One end of a 75 g action camera is already held; this part holds the other and is also a counterweight. Datum: top of the shelf that the camera stands on, at its end face and fore-and-aft middle.

The camera's end is 21 mm deep and 41 mm high, with rounded edges and a side button that a finger must reach. The 3 mm shelf runs 7 mm past the end face. Two M3 screws come up through it, 2.5 mm outside the end face and 5 mm either side of the middle, and reach 5 mm above it.

To balance the tilt motor at the far side, we need 29 g, give or take one, centred about 2 mm outside the end face. Expect outdoor use and 3 g landings. Yearly need: 250.

Weight picks the material. The shape that holds the camera comes to about 3.4 cm³. In aluminium that would be 9 g; in free-cutting brass it is 29 g. It is milled from both sides, and nickel-plated for outdoor use.

- It is 24 mm wide, 42.5 high and 7.5 thick. Of that, 5 mm is wall outside the camera and 2.5 mm is a rim round its end.
- The pocket has 0.15 mm of play a side and is open toward the shelf, so the camera still stands on it.
- A 15 × 27 mm window lets a finger through to the button. Its size also sets the final weight.
- The two holes in the lower edge are in the middle of the 5 mm wall. They are tapped M3 for 7 mm, so screws that reach 5 mm don't bottom. The 10 mm of solid wall below the window leaves room for them.

The part in FreeCAD (millimetres):

```python
"""Camera jaw. y points up from the shelf, z from the jaw's outer face toward the camera; the brief's datum is at (0, 0, 5)."""

import math

import FreeCAD as App
import Part
from FreeCAD import Vector

M3 = 3
M3_CORE = 2.5
LEAD_IN = 0.3
TAP_DEPTH, CORE_DEPTH = 7, 8  # blind M3 holes
DRILL_ANGLE = 140
CAMERA_D = 21
CAMERA_H = 41
HOLDER_W, HOLDER_H, HOLDER_R, POCKET, POCKET_PLAY, POCKET_R = 24, 42.5, 3, 2.5, 0.15, 1.6
JAW_WALL, JAW_SCREW, JAW_WINDOW = 5, 5, [(-7.5, 10, 5), (7.5, 10, 5), (7.5, 37, 5), (-7.5, 37, 5)]  # a finger reaches the camera's side button


def rounded(corners):
    """A polygon of (x, y, radius) corners."""
    arcs = []
    for i, (x, y, radius) in enumerate(corners):
        corner = Vector(x, y, 0)
        back = (Vector(*corners[i - 1][:2], 0) - corner).normalize()
        ahead = (Vector(*corners[(i + 1) % len(corners)][:2], 0) - corner).normalize()
        half = back.getAngle(ahead) / 2
        setback = radius / math.tan(half)
        middle = (back + ahead).normalize() * (radius / math.sin(half) - radius)
        arcs.append((corner + back * setback, corner + middle, corner + ahead * setback))
    edges = []
    for i, (start, middle, end) in enumerate(arcs):
        edges.append(Part.LineSegment(arcs[i - 1][2], start).toShape())
        edges.append(Part.Arc(start, middle, end).toShape())
    return Part.Face(Part.Wire(edges))


def box_corners(x0, x1, y0, y1, radius):
    return [(x0, y0, radius), (x1, y0, radius), (x1, y1, radius), (x0, y1, radius)]


def tapped_hole(tap=TAP_DEPTH, core=CORE_DEPTH):
    """A blind M3 hole with its lead-in and drill point, from z = 0 down."""
    point = M3_CORE / 2 / math.tan(math.radians(DRILL_ANGLE / 2))
    drill_point = Part.makeCone(0, M3_CORE / 2, point, Vector(0, 0, -core - point))
    drilled = Part.makeCylinder(M3_CORE / 2, core - tap, Vector(0, 0, -core))
    tapped = Part.makeCylinder(M3 / 2, tap - LEAD_IN, Vector(0, 0, -tap))
    lead_in = Part.makeCone(M3 / 2, M3 / 2 + LEAD_IN, LEAD_IN, Vector(0, 0, -LEAD_IN))
    return drill_point.multiFuse([drilled, tapped, lead_in]).removeSplitter()


def holder_outline():
    """Of the jaw, from the shelf up."""
    half = HOLDER_W / 2
    return rounded([(-half, 0, 0.5), (half, 0, 0.5), (half, HOLDER_H, HOLDER_R), (-half, HOLDER_H, HOLDER_R)])


def camera_pocket():
    """Takes an end of the 21 x 41 action camera; open toward the shelf."""
    half = CAMERA_D / 2 + POCKET_PLAY
    return rounded(box_corners(-half, half, -2 * POCKET_R, CAMERA_H + POCKET_PLAY, POCKET_R))


jaw = holder_outline().extrude(Vector(0, 0, JAW_WALL + POCKET))
jaw = jaw.cut(rounded(JAW_WINDOW).extrude(Vector(0, 0, JAW_WALL + POCKET)))
jaw = jaw.cut(camera_pocket().extrude(Vector(0, 0, POCKET)).translated(Vector(0, 0, JAW_WALL)))
for way in (-1, 1):
    place = App.Placement(Vector(way * JAW_SCREW, 0, JAW_WALL / 2), App.Rotation(Vector(1, 0, 0), 90))
    jaw = jaw.cut(tapped_hole().transformed(place.toMatrix()))

result = jaw.removeSplitter()
Part.show(result)
```
